Job: carry torque from the first carrier of a planetary gearhead into its second stage. Torque is 0.2 Nm at peak, speed 6,500 rpm.

Datum is the carrier's front face. Behind it the carrier, in soft ferritic stainless steel, offers a 3.0 mm hole, 2.2 mm deep. In front, four hardened planets occupy 2.0 to 7.0 mm, on centres 5.4 mm from the axis. They have 23 teeth, module 0.3, 20°, profile shift -0.3. On the way the part passes a washer with a 5 mm hole and a plate with a 5.2 mm hole. A wall stands at 7.1 mm. The carrier floats 0.2 mm forward and back, and this part moves with it.

It runs in grease and is heated to 134 °C in sterilising. We build 3,000 gearheads a year, with one in each.

The planets' centre distance leaves 13 teeth. Unshifted, so few would be undercut; the planets' -0.3 calls for +0.3 here, which cures that. The tip diameter becomes 4.68 mm, which passes both holes.

The toothed length is 6.8 mm. It covers 4.8 mm of the planets' width, and at full forward float it still stays 0.1 mm off the wall.

I make gear and shank in one piece of 420. The shank is 3.03 mm, thinner than the 3.33 mm tooth roots, so the hob runs out freely behind the teeth. The piece is hardened to 54 HRC, because every tooth meets all four planets in turn, and the shank is then ground.

The shank is pressed in 0.03 mm tight over 2.2 mm, and the soft carrier yields slightly around it. At 200 MPa the joint holds 0.07 × 200 × π × 3 × 1.9 × 1.5 mm, about 0.38 Nm, so no key is needed.

The part in CadQuery (millimetres):

```python
"""Sun. z = 0 is the front end of the teeth, and z points to the rear; the carrier's front face, the brief's datum, is at z = 6.8."""

from math import acos, cos, degrees, pi, radians, sin, tan
import cadquery as cq

LEAD_IN = 0.3  # chamfer of the teeth's front end
EDGE = 0.15  # chamfer of the shank's end
MODULE, PRESSURE_ANGLE = 0.3, 20
SUN_TEETH = 13
SHIFT = 0.3  # plus on the suns, minus on planets and ring
BACKLASH = 0.03
SUN_D = MODULE * (SUN_TEETH + 2 + 2 * SHIFT)
SUN_ROOT_D = MODULE * (SUN_TEETH - 2.5 + 2 * SHIFT)
PLANET_W, END_PLAY = 5, 0.1
CAGE_L = 10  # a carrier over both its plates
PLANET_SPAN = PLANET_W + 2 * END_PLAY
OUT_BEARING_W = 5
SPACER_W = 1.5
FRONT_BEARING_X = 5.5
SPACER_X = FRONT_BEARING_X + OUT_BEARING_W
REAR_BEARING_X = SPACER_X + SPACER_W
SHOULDER_X = REAR_BEARING_X + OUT_BEARING_W
SHOULDER_L = 0.3
OUTPUT_COVER_T = 1.5
INPUT_COVER_T = 2
OUTPUT_CARRIER_T = CAGE_L - PLANET_SPAN - OUTPUT_COVER_T
OUTPUT_CARRIER_X = SHOULDER_X + SHOULDER_L
OUTPUT_PLANET_X = OUTPUT_CARRIER_X + OUTPUT_CARRIER_T + END_PLAY
OUTPUT_COVER_X = OUTPUT_PLANET_X + PLANET_W + END_PLAY
SHIM_T, FLOAT = 0.2, 0.2  # the float is each way
INPUT_CARRIER_T = CAGE_L - PLANET_SPAN - INPUT_COVER_T
INPUT_CARRIER_X = OUTPUT_COVER_X + OUTPUT_COVER_T + FLOAT + SHIM_T
SUN_X = OUTPUT_PLANET_X + FLOAT
SUN_L = INPUT_CARRIER_X - SUN_X
PINION_RECESS = 0.6  # in the carrier's rear face; the shank's hole ends at its floor
SUN_SEAT_D, SUN_PRESS, SUN_SHANK_L = 3, 0.03, INPUT_CARRIER_T - PINION_RECESS


def polar(r, angle):
    return r * cos(radians(angle)), r * sin(radians(angle))


def flank(teeth, shift, root_d, tip_d, thinned):
    """One involute flank from root to tip: (radius, degrees from the middle of the tooth)."""
    pressure = radians(PRESSURE_ANGLE)
    base_r = MODULE * teeth / 2 * cos(pressure)
    at_base = (pi / 2 + 2 * shift * tan(pressure) - thinned / MODULE) / teeth + tan(pressure) - pressure
    start = max(base_r, root_d / 2)
    radii = [start + (tip_d / 2 - start) * k / 2 for k in range(3)]
    points = [(r, degrees(at_base - tan(acos(base_r / r)) + acos(base_r / r))) for r in radii]
    return [(root_d / 2, points[0][1])] * (start > root_d / 2) + points


SUN_FLANK = flank(SUN_TEETH, SHIFT, SUN_ROOT_D, SUN_D, BACKLASH / 2)


def tooth_gap(teeth, side, width):
    """The gap that follows the tooth on +x, open beyond the tips."""
    pitch = 360 / teeth
    near = [polar(r, a) for r, a in side]
    far = [polar(r, pitch - a) for r, a in side]
    return (
        cq.Workplane("XY")
        .moveTo(*near[0])
        .threePointArc(polar(side[0][0], pitch / 2), far[0])
        .lineTo(*far[1])
        .threePointArc(far[2], far[3])
        .lineTo(*polar(side[-1][0] + MODULE, pitch / 2))
        .lineTo(*near[3])
        .threePointArc(near[2], near[1])
        .close()
        .extrude(width)
    )


def cut_teeth(body, teeth, side, width):
    gap = tooth_gap(teeth, side, width)
    for k in range(teeth):
        body = body.cut(gap.rotate((0, 0, 0), (0, 0, 1), k * 360 / teeth))
    return body


part = (
    cq.Workplane("XY")
    .circle(SUN_D / 2)
    .extrude(SUN_L)
    .faces(">Z")
    .workplane()
    .circle((SUN_SEAT_D + SUN_PRESS) / 2)
    .extrude(SUN_SHANK_L)
)
part = part.faces("<Z").edges().chamfer(LEAD_IN)
part = part.faces(">Z").edges().chamfer(EDGE)

result = cut_teeth(part, SUN_TEETH, SUN_FLANK, SUN_L)
```
